This cap turns a motor's outer ring into a propeller drive: 22 N m, 3,000 rpm. Heights are from the motor's foot. The ring, 115 mm bore and 120 outside, ends at 45.5 mm. The propeller's hub sits at 54 mm, with four M5 screws on a 32 mm circle that reach 9.6 mm down, and a 3 mm pin on that circle, 35 degrees to either side of one screw, tells left from right hand. A 17.04 mm shaft is pressed through from above until its 22 mm head, which centres the hub, rests on the cap; its bearing's top is at 40 mm, inner ring to 22.8 mm, outer ring from 23.2. The fixed bearing tower, 64 mm across, also ends at 40; windings reach 44 mm high between radii of 39.5 and 52. The motor's foot screws, 8.5 mm heads on a 50 mm circle at 45 degrees to the hub's, must be reachable from above. Cooling air must get out.

Ring, shaft and hub must share one axis, so the cap is turned from 6061 with the ring's spigot and the 17 mm bore in one chucking, then milled from below.

A 4 mm web joins rim and boss. At the boss 22 N m is 1,048 N, on the 450 mm² or so that the holes for the foot screws leave, which gives 2.3 MPa. Hollowing it up to 50 mm leaves 6 mm over the windings.

The boss is 42 mm across and 12.5 mm deep, enough for all 9.6 mm of the hub's screws, and stays 1.5 mm above the tower. Only a 22.4 mm nose goes down to the bearing, where it presses the inner ring and misses the outer one.

Four 9.5 mm holes pass the foot screws and their key. Two reamed holes take the coding pin for either hand. Round the rim, 24 slots open 3 mm above the ring; as the cap turns they throw the warm air out.

The part in CadQuery (millimetres):

```python
"""Bell cap."""

import math
import cadquery as cq

LEAD_IN = 0.5  # chamfer on bores and spigots
BOND_GAP = 0.1  # on the diameter of a bonded seat between machined faces
PRESS = 0.02  # by which a dowel's hole and a bearing's seat are under size
FOOT_PCD = 50
HEAD_ROOM = 9.5
MOTOR_D, MOTOR_H = 120, 54
RIM_WALL = 2.5
TOWER_H = 40
SHAFT_D = 17
RING_Z, RING_H, RING_BORE = 15.5, 30, 115
BELL_WEB, BELL_BOSS_D, BELL_NOSE_D, BELL_SPIGOT, BELL_BEVEL = 4, 42, 22.4, 4, 1.5
VENTS, VENT_W, VENT_H = 24, 4.763, 3
HUB_PCD = 32
CODE_ANGLE = 35
CODE_PIN_D = 3
CODE_PIN_L = 8
CODE_PROUD = 3


def sin(degrees):
    return math.sin(math.radians(degrees))


def cos(degrees):
    return math.cos(math.radians(degrees))


def polar(r, degrees):
    return r * cos(degrees), r * sin(degrees)


FOOT_SCREWS = [polar(FOOT_PCD / 2, 45 + 90 * k) for k in range(4)]
HUB_SCREWS = [polar(HUB_PCD / 2, 90 * k) for k in range(4)]
CODE_HOLES = [polar(HUB_PCD / 2, side * CODE_ANGLE) for side in (1, -1)]  # one for each hand of propeller; the pin goes into one of them

RING_TOP = RING_Z + RING_H


def bell_outside():
    r, spigot, nose, foot = MOTOR_D / 2, (RING_BORE - BOND_GAP) / 2, BELL_NOSE_D / 2, RING_TOP - BELL_SPIGOT
    under = [(nose, TOWER_H), (nose, foot), (spigot - LEAD_IN, foot), (spigot, foot + LEAD_IN), (spigot, RING_TOP), (r, RING_TOP)]
    return under, [(r, MOTOR_H - BELL_BEVEL), (r - BELL_BEVEL, MOTOR_H)]


under, top = bell_outside()
pocket = (
    cq.Workplane("XY", origin=(0, 0, MOTOR_H - BELL_WEB))
    .circle(RING_BORE / 2 - RIM_WALL)
    .circle(BELL_BOSS_D / 2)
    .extrude(-MOTOR_H)
)
vents = (
    cq.Workplane("XY", origin=(0, 0, RING_TOP + VENT_H))
    .polarArray(RING_BORE / 2, 0, 360, VENTS)
    .rect(12, VENT_W)
    .extrude(-12)
)
bell = (
    cq.Workplane("XZ")
    .polyline([(SHAFT_D / 2, TOWER_H), *under, *top, (SHAFT_D / 2 + LEAD_IN, MOTOR_H), (SHAFT_D / 2, MOTOR_H - LEAD_IN)])
    .close()
    .revolve(360, (0, 0, 0), (0, 1, 0))
    .cut(pocket)
    .cut(vents)  # the rim works as a fan
    .copyWorkplane(cq.Workplane("XY", origin=(0, 0, MOTOR_H)))
    .pushPoints(FOOT_SCREWS)  # the foot screws are driven through these
    .hole(HEAD_ROOM)
    .pushPoints(HUB_SCREWS)
    .hole(5)  # M5
    .pushPoints(CODE_HOLES)
    .hole(CODE_PIN_D - PRESS, CODE_PIN_L - CODE_PROUD)
)

result = bell
```
